- Fixed counter-face of a spring-applied brake: the friction disc is pressed against it.
- Disc: rubs between 34.5 and 39.5 mm diameter, with 134 N, and puts about 0.9 N m into this face.
- Supports: three tubular spacers, 5 mm outside, at 23 mm radius, at 30°, 150° and 270°. An M3 screw with a 5.6 mm head passes through each from the front.
- A 20 mm square hub with R2.5 corners passes through the middle, turning.
- Housing: 53 mm bore around it.
- Two 1 mm coil leads pass rearward at 90°, centred 24.5 mm from the axis.
- In front, live winding pins begin 7.1 mm from the disc's face; a 2.4 mm screw head must also fit there, with at least 2 mm of air left.
- The disc lifts off by only 0.2 mm in all, so flatness counts.

The live pins in front limit the thickness. At 2 mm, plate and screw heads leave 2.7 mm of air to them; at 3 mm only 1.7 mm would be left.

Is 2 mm stiff enough? Between two supports the ring is about 48 mm long and 10.8 mm wide. As a built-in beam under a third of 134 N it bends about 0.01 mm, small against 0.2 mm.

DC01 sheet is blanked, tumbled and ground flat on both faces. The outside is 51.6 mm, 0.7 mm clear of the housing all round. The 30 mm bore clears the hub's corners and lies inside the rubbing band.

A closed 3.2 mm screw hole would leave only 1.2 mm to the edge, less than the sheet's thickness and poor to punch. The three holes are therefore notches, open outward. A fourth notch, 4 mm wide, passes the leads.

CAD program (FreeCAD, mm):

```python
"""Brake plate."""

import math
import FreeCAD as App
import Part
from FreeCAD import Vector

BRAKE_D = 52
PLATE_T = 2
BRAKE_SCREW_R, BRAKE_SCREW_ANGLE = 23, 30
SPACER_BORE = 3.2
LEAD_SLOT_W = 4
LEAD_NOTCH_R = 24.5
PLATE_BORE_D = 30


def polar(r, angle):
    return r * math.cos(math.radians(angle)), r * math.sin(math.radians(angle))


def ring_of(r, count, first=0):
    return [polar(r, first + k * 360 / count) for k in range(count)]


BRAKE_HOLES = ring_of(BRAKE_SCREW_R, 3, BRAKE_SCREW_ANGLE)


def open_slot(width, at, angle, reach=12):
    """A slot with its round end about a point, running out in one direction."""
    r = width / 2
    end = Part.Arc(Vector(0, r, 0), Vector(-r, 0, 0), Vector(0, -r, 0)).toShape()
    sides = Part.makePolygon([Vector(0, -r, 0), Vector(reach, -r, 0), Vector(reach, r, 0), Vector(0, r, 0)])
    slot = Part.Face(Part.Wire([end] + sides.Edges)).extrude(Vector(0, 0, PLATE_T))
    slot.Placement = App.Placement(Vector(at[0], at[1], 0), App.Rotation(Vector(0, 0, 1), angle))
    return slot


def brake_plate(bore, notch_w):
    """A disc with a notch for the coil's leads, and three for the screws through the spacers."""
    disc = Part.makeCylinder((BRAKE_D - 0.4) / 2, PLATE_T)
    # The disc's seam goes where the lead notch removes it
    disc.rotate(Vector(0, 0, 0), Vector(0, 0, 1), 90)
    plate = disc.cut(open_slot(LEAD_SLOT_W, (0, LEAD_NOTCH_R), 90))
    for k, at in enumerate(BRAKE_HOLES):
        plate = plate.cut(open_slot(notch_w, at, BRAKE_SCREW_ANGLE + 120 * k))

    # Upright edges at the mouths of the notches
    mouths = [
        e for e in plate.Edges
        if abs(e.CenterOfMass.z - PLATE_T / 2) < 0.01
        and math.hypot(e.CenterOfMass.x, e.CenterOfMass.y) > BRAKE_D / 2 - 0.3
    ]
    plate = plate.makeFillet(0.8, mouths)
    return plate.cut(Part.makeCylinder(bore / 2, PLATE_T))


result = brake_plate(PLATE_BORE_D, SPACER_BORE)
Part.show(result)
```
